- Turns with a robot car's 65 mm drive wheel, so that a light gate the owner may add can count travel in steps of 15 mm or less.
- Shaft end: 5.4 mm diameter with two flats 3.7 mm apart at a shoulder, 8 mm long from there and tapering to 5.23 mm and 3.53 mm at the tip. The disc is pushed on by hand press and must stay without glue.
- The gearbox face lies 1 mm behind the shoulder. It reaches 11 mm above, below and to the rear of the shaft's axis, and further toward the motor mount.
- A motor mount stands 14 mm from the shaft's axis.
- The deck's underside is 12.1 mm above the axis, with a cross-shaped window there: one arm is 20 mm along the car and 6 mm across, the other 7 mm along and 14 mm across.
- About 105 rpm, no load but its own grip, indoors.
- 40,000 a year.

One wheel turn is 204 mm, so 15 mm steps need at least 14 slots. Twenty give 10.2 mm. The slots are 1.4 mm wide and run from 8.5 to 10.5 mm radius, where the bars between them are still about 1.3 mm wide at the narrow end.

The disc is 23 mm across. That leaves 2.5 mm to the motor mount, and the top edge stays 0.6 mm below the deck. A closed 1 mm rim ties the bars together.

Black ABS, moulded 2 mm thick, blocks the light and forms the hub in the same shot. The hub adds 6 mm of length on the gearbox side, and its end meets the shoulder. Hub and plate together take up all 8 mm of the flats. The socket is a close fit on them near the shoulder; two small round ribs on each flat stand 3.5 mm apart across the shaft, which is 3.7 mm at the shoulder and 3.53 mm at the tip, in the plate. They crush as the disc goes on, most of all near the shoulder, and so grip over the spread of moulded sizes.

The hub's length and side make room for a forked light gate. The leg of a common gate is about 4.5 mm thick, and with the plate against the shoulder the gearbox would leave it 1 mm behind the slots. The 6 mm hub leaves 7 mm. It also puts the plate under the window's 7 mm arm, where the top of a 25 mm disc would be 6.3 mm long and have under 0.4 mm to spare at each end. At 23 mm the disc stays out of the window and can't rub there.

The part in build123d (millimetres):

```python
"""Encoder disc. The hub points down from z = 0; its end, at z = -6, meets the shaft's shoulder."""

from build123d import *

hub_d = 9
shaft_d = 5.4
shaft_flats = 3.7
lead_in = 0.3
socket_fit, rib_grip, crush_r, crush_pitch = 0.02, 0.2, 0.5, 2  # a double-D socket and its crush ribs
disc_d, disc_t, disc_slots, disc_slot_w, disc_slot_from, disc_slot_to = 23, 2, 20, 1.4, 8.5, 10.5
disc_hub_l = 6  # keeps room for a light gate's leg between plate and gearbox
BASE = (Align.CENTER, Align.CENTER, Align.MIN)
HANG = (Align.CENTER, Align.CENTER, Align.MAX)


def double_d(z, under=0):
    """The section of the wheel shaft between its flats."""
    with BuildSketch(Plane.XY.offset(z)) as sketch:
        Circle((shaft_d - under) / 2)
        Rectangle(2 * shaft_d, shaft_flats - under, mode=Mode.INTERSECT)
    return sketch.sketch


def crush_ribs(z, length):
    """Two round ribs on each flat of a double-D socket, which keep their grip over the whole moulding tolerance."""
    with BuildPart() as ribs:
        with Locations((0, 0, z)), GridLocations(crush_pitch, shaft_flats - rib_grip + 2 * crush_r, 2, 2):
            Cylinder(crush_r, length, align=BASE)
    return ribs.part


with BuildPart() as disc:
    with BuildSketch():
        Circle(disc_d / 2)
        with PolarLocations((disc_slot_from + disc_slot_to) / 2, disc_slots):
            Rectangle(disc_slot_to - disc_slot_from, disc_slot_w, mode=Mode.SUBTRACT)
    extrude(amount=disc_t)
    Cone(hub_d / 2 - 0.1, hub_d / 2, disc_hub_l, align=HANG)
    extrude(double_d(-disc_hub_l, socket_fit), disc_hub_l + disc_t, mode=Mode.SUBTRACT)
    add(crush_ribs(lead_in - disc_hub_l, disc_hub_l + disc_t - lead_in))  # the shaft enters at the hub's end

result = disc.part
```
